This plate closes the top of a combat robot's right side, over wheels and gas valve. One a year.

Datum: the hull's middle, x forward, y to the right, in mm.
- It covers the walls' top edges, whose outer faces are at y 235 and x ±350. The hull's raised centre begins at y 90.
- M6 threads in the frame: y 223 at x -303, -195, -105, 44, 141, 303; y 98 at x -227, -124, 108, 216; x ±338 at y 114 and 180; and one at x -10, y 160.
- A lamp at (-291, 179) and an aerial at (44, 205) have M8 × 0.75 threads and are held by nuts from below.
- An upside-down landing puts up to 5.4 kN on the outer edge, above the frame rail.
- Mass: 1 kg at most. It must lift off for service.

The landing load comes down on the outer edge, and there the rail is directly underneath. The plate only has to span between rails and resist tools from above. In 3 mm 6061-T6 it weighs 0.82 kg; steel of that thickness would weigh 2.4 kg.

It is one flat laser-cut piece, 700 × 144.5 mm, which leaves 0.5 mm beside the raised centre so that it drops in without force. Fifteen 6.6 mm holes follow the frame's threads. The one near the middle shortens the widest free span. Lamp and aerial get 8.3 mm holes, close enough to centre their threads. One further 4.5 mm hole and two of 3.4 mm are cut at the same time. The corners have a 1 mm radius. Aluminium can stay bare here.

The model, in FreeCAD:

```python
"""Deck right. Here y points left, against the brief's, so the plate lies at negative y; its underside is on z = 0."""

import FreeCAD as App
import Part
from FreeCAD import Vector

BODY_L = 700
BODY_W = 470
WALL_T = 2
DECK_T = 3
FRAME_X, FRAME_Y = BODY_L / 2 - WALL_T, BODY_W / 2 - WALL_T
GAUGE = 10
EDGE_X, EDGE_Y = FRAME_X - GAUGE, FRAME_Y - GAUGE
CLEAR = {3: 3.4, 4: 4.5, 5: 5.5, 6: 6.6, 8: 9, 10: 10.5, 12: 13, 16: 17}  # clearance holes
DECK_OUTER_ROW, DECK_INNER_ROW, DECK_END_ROW = (-303, -195, -105, 44, 141, 303), (-227, -124, 108, 216), (114, 180)
DECK_INNER_Y, DECK_MIDDLE = 98, (-10, 160)
DECK_SPARE_HOLE, DECK_SMALL_HOLES = (263, -207), ((-5, -133), (-5, -195))
SPINE_Y = 90
LAMP_AT, AERIAL_AT, PANEL_THREAD = (-291, 179), (44, -205), 8
SIDES = (1, -1)  # left, right


def holes(d, places):
    return [Part.makeCylinder(d / 2, DECK_T + 2, Vector(x, y, -1)) for x, y in places]


def rounded(x0, x1, y0, y1, r):
    plate = Part.makeBox(x1 - x0, y1 - y0, DECK_T, Vector(x0, y0, 0))
    corners = [e for e in plate.Edges if abs(e.CenterOfMass.z - DECK_T / 2) < 1e-6]
    return plate.makeFillet(r, corners)


DECK_SCREWS = [(x, EDGE_Y) for x in DECK_OUTER_ROW] + [(x, DECK_INNER_Y) for x in DECK_INNER_ROW] + [(s * EDGE_X, y) for s in SIDES for y in DECK_END_ROW] + [DECK_MIDDLE]

deck = rounded(-BODY_L / 2, BODY_L / 2, -BODY_W / 2, -(SPINE_Y + 0.5), 1)
cutters = holes(CLEAR[6], [(x, -y) for x, y in DECK_SCREWS])
cutters += holes(PANEL_THREAD + 0.3, [(LAMP_AT[0], -LAMP_AT[1]), AERIAL_AT])
cutters += holes(CLEAR[4], [DECK_SPARE_HOLE])
cutters += holes(CLEAR[3], DECK_SMALL_HOLES)

result = deck.cut(cutters)
Part.show(result)
```
